An air cylinder's M8 piston rod drives a tool plate that runs on its own guides, and this fitting is the front half of the joint, which must leave the plate free by about 0.3 mm sideways and 0.1 mm endways. The plate has a web 4 mm thick with an 11.2 mm hole, in front of it a pocket 18 mm wide and 7.5 mm deep where a thin-wall socket must fit, and behind it an M8 flange nut that is locked against the fitting at 5 N m. The cylinder pulls with 238 N through the fitting, in indoor air at -5 to 70 °C, and the yearly number is 1,200.

If the nuts clamped the aluminium web, the rod would be rigid in the plate. So the fitting has a sleeve that passes through the web, and the flange nut locks against the sleeve's end.

The sleeve is 4.1 mm long against a 4 mm web, which gives 0.1 mm of end float. At 10.5 mm across, it has 0.35 mm of room all round. The length decides the float, so seat and sleeve are turned in one holding.

The lock's preload is about 5 / (0.2 × 0.008) = 3,100 N. Between its chamfers the sleeve's end face has 18.9 mm², so it sees 165 MPa. That calls for steel. I use free-cutting 11SMnPb30 bar, nickel plated against rust.

The head is a 13 mm hexagon, 5 mm thick. It stays 2.5 mm below the pocket's mouth and leaves 1.5 mm at its corners for the socket. It bears on about 48 mm² of web: 5 MPa at full pull.

The model, in FreeCAD:

```python
"""Rod fitting. A sleeve nut, held by a socket while the rod nut is locked against its end."""

from math import cos, pi, radians, sin, tan

import FreeCAD as App
import Part
from FreeCAD import Vector

M8 = (8, 1.25, 6.8)
FINE_LEAD_IN = 0.3
PLATE_T = 14
POCKET_DEPTH = 7.5
FITTING_FLATS = 13
FITTING_HEAD = 5
SLEEVE_D = 10.5
END_FLOAT = 0.1
NUT_SEAT_DEPTH = 2.5
SLEEVE_L = PLATE_T - POCKET_DEPTH - NUT_SEAT_DEPTH + END_FLOAT


def lead_in(d, size, mouth, inward):
    """The cone that chamfers the mouth of a hole."""
    return Part.makeCone(d / 2 + size, d / 2, size, mouth, inward)


def half_section(points):
    """The (radius, z) section of a round piece."""
    corners = [Vector(r, 0, z) for r, z in points]
    return Part.Face(Part.makePolygon(corners + corners[:1]))


def corner_bevel(flats):
    """The bevel that takes off a hexagon's corners: its inner and outer radius, and its depth."""
    corner = flats / 2 / cos(radians(30))
    return flats / 2 - 0.1, corner + 0.1, (corner - flats / 2) * tan(radians(30))


def hex_head(flats, thickness):
    """A hexagon with a square seat at z = 0 and its top corners bevelled."""
    inner, outer, drop = corner_bevel(flats)
    corner = flats / 2 / cos(radians(30))
    points = [Vector(corner * cos(i * pi / 3), corner * sin(i * pi / 3), 0) for i in range(6)]
    prism = Part.Face(Part.makePolygon(points + points[:1])).extrude(Vector(0, 0, thickness))
    section = half_section([(0, 0), (outer, 0), (outer, thickness - drop), (inner, thickness), (0, thickness)])
    return prism.common(section.revolve(Vector(0, 0, 0), Vector(0, 0, 1), 360))


head = hex_head(FITTING_FLATS, FITTING_HEAD)

sleeve = Part.makeCylinder(SLEEVE_D / 2, SLEEVE_L, Vector(0, 0, -SLEEVE_L))
end_edges = [e for e in sleeve.Edges if abs(e.CenterOfMass.z + SLEEVE_L) < 1e-4]
sleeve = sleeve.makeChamfer(FINE_LEAD_IN, end_edges)

fitting = sleeve.fuse(head).removeSplitter()
fitting = fitting.cut(Part.makeCylinder(M8[0] / 2, SLEEVE_L + FITTING_HEAD + 2, Vector(0, 0, -SLEEVE_L - 1)))
fitting = fitting.cut(lead_in(M8[0], FINE_LEAD_IN, Vector(0, 0, FITTING_HEAD), Vector(0, 0, -1)))
fitting = fitting.cut(lead_in(M8[0], FINE_LEAD_IN, Vector(0, 0, -SLEEVE_L), Vector(0, 0, 1)))

result = fitting.removeSplitter()
Part.show(result)
```
